A drone's camera ball tilts between two cheeks. A motor holds it on one side; on the other, this part links the cheek to a small bearing in the ball. The bearing is a shielded 685: 5 mm bore, 5 mm wide, inner ring 6.9 mm outside, its face flush with the ball's side. The cheek starts 1 mm away, is 16 mm thick on the axis and has a 6.15 mm through bore. The camera is already inside when this part goes in from outside, so no pressing force is allowed. It carries a few newtons, in damp air. Sixty a year.

No pressing means a slip fit at both ends, fixed with adhesive. The journal is 4.97 mm, 0.03 mm under the bearing's bore, and 5 mm long to match its width. A 0.4 mm chamfer helps it find the ring, which the fitter cannot see.

Behind it the axle grows to 6 mm. That shoulder stops it at the right depth, and because it is smaller than the inner ring's 6.9 mm, it cannot rub on the outer ring. The 6 mm part is 11 mm long: 1 mm bridges the gap and 10 mm is bonded in the cheek, with 0.075 mm of room all round for adhesive. Its end stays 6 mm below the cheek's outside.

Stainless 303 resists damp and cuts cleanly. Drawn 6 mm bar keeps its own surface, so only the journal is turned before parting off.

The part in build123d (millimetres):

```python
"""Tilt axle. z = 0 is the shoulder, which meets the inner ring only."""

from build123d import *

BEARING_685 = (5, 6.9, 11, 5)


def outline(plane, points, fillets=()):
    """A polygon sketch; fillets: (corner, radius)."""
    area = sum(a[0] * b[1] - a[1] * b[0] for a, b in zip(points, [*points[1:], points[0]]))
    with BuildSketch(plane) as sketch:
        Polygon(*(points if area > 0 else points[::-1]), align=None)
        for corner, radius in fillets:
            fillet(sketch.vertices().sort_by_distance((*corner, 0))[0], radius)
    return sketch.sketch


def turned(profile, fillets=()):
    revolve(outline(Plane.XZ, profile, fillets), Axis.Z)


AXLE_D, AXLE_L, AXLE_JOURNAL_D, AXLE_LEAD_IN = 6, 11, BEARING_685[0] - 0.03, 0.4


def axle_outside():
    journal, tip = AXLE_JOURNAL_D / 2, BEARING_685[3]
    return [(journal - AXLE_LEAD_IN, tip), (journal, tip - AXLE_LEAD_IN), (journal, 0), (AXLE_D / 2, 0), (AXLE_D / 2, -AXLE_L)]


with BuildPart() as axle:
    turned([(0, BEARING_685[3]), *axle_outside(), (0, -AXLE_L)])

result = axle.part
```
